The top plate of a welded hitch head carries the tow ball and ties two bar sockets to a channel.

Measured from the head's pivot bolt, x toward the vehicle, y sideways:
- Ball stem 31.75 mm at x = −112, y = 0. A 10 mm pad is welded on top, from x = −142 to −77 and out to y = ±55.
- Two upright tubes, 50 mm outside, butt against the underside at x = −73, y = ±54. The plate closes them.
- The channel passes up through it: rear face at x = −53, 70.8 mm wide, outer corners of 22 mm radius.
- On each side, an owner may bolt a sway-control ball with a 5/8 in stem. Its nut and wrench must clear the tube and its weld.

The ball brings 10.45 kN down and 19.1 kN fore or aft; each tube pushes forward with 29 kN. Outdoor use; 10,000 a year.

The neighbours butt against this plate or pass through it, so a flat laser-cut piece of 12 mm S355 does the job, coated with the finished head.

The outline follows the joints. It is narrow behind the ball and widens to 248 mm across the wings. About 16 mm of plate lies behind each tube for its weld, and 11 mm between the tube and the channel's corner. The notch fits the channel's rear face and leaves 0.6 mm at each side for a pressed part's tolerance. Two arms run on beside the cheeks, so the tubes' push enters the channel at the sides as well as the back.

The ball's hole is 33 mm. The sway-ball holes are 16.5 mm, at x = −67, y = ±104. That is 25 mm from the tube's wall, enough for a nut and wrench beside the weld, with about 10 mm of plate left round each hole. Except at the arms' ends, the outer corners have a 16 mm radius.

CAD program (OpenSCAD, mm):

```openscad
// Top plate.

$fn = 96;

PLATE = 10;
HEAD_PLATE = 12;
SHANK = 50;
CHANNEL_GAP = SHANK + 0.8;
CHANNEL_R = 12;
CHANNEL_BACK = -53;
CHANNEL_FRONT = 41;
CHEEK = CHANNEL_GAP / 2 + PLATE;
NOTCH_GAP = 0.6;
TOP_OUTLINE = [[-147, 14], [-77, 124], [-57, 124], [-15, 48]];
TOP_CORNER = 16;
SWAY_AT = [-67, 104];
SWAY_HOLE = 16.5;  // for the 5/8 in stem of a sway-control ball, its nut and wrench clear of the socket's weld
BALL_X = -112;
BALL_HOLE = 33;

// Points on both sides of y = 0, in order, from those on the +y side.
function mirrored(half) = concat(
    [for (p = half) [p.x, -p.y]],
    [for (i = [len(half) - 1 : -1 : 0]) half[i]]
);

// Rounds the outer corners of a 2D shape.
module rounded(r) {
    offset(r = r) offset(delta = -r) children();
}

// What the channel takes out of the plates that are welded round it.
module channel_notch() {
    translate([CHANNEL_FRONT, 0])
        rounded(CHANNEL_R + PLATE)
            square([2 * (CHANNEL_FRONT - CHANNEL_BACK), 2 * (CHEEK + NOTCH_GAP)], center = true);
}

// The outline, with its two front corners left sharp.
module top_outline() {
    hull() {
        rounded(TOP_CORNER) polygon(mirrored(TOP_OUTLINE));
        polygon(concat([[CHANNEL_BACK, 0]], mirrored([TOP_OUTLINE[3]])));
    }
}

module plate() {
    linear_extrude(HEAD_PLATE)
        difference() {
            top_outline();
            channel_notch();
            translate([BALL_X, 0]) circle(d = BALL_HOLE);
            for (p = mirrored([SWAY_AT]))
                translate(p) circle(d = SWAY_HOLE);
        }
}

plate();
```
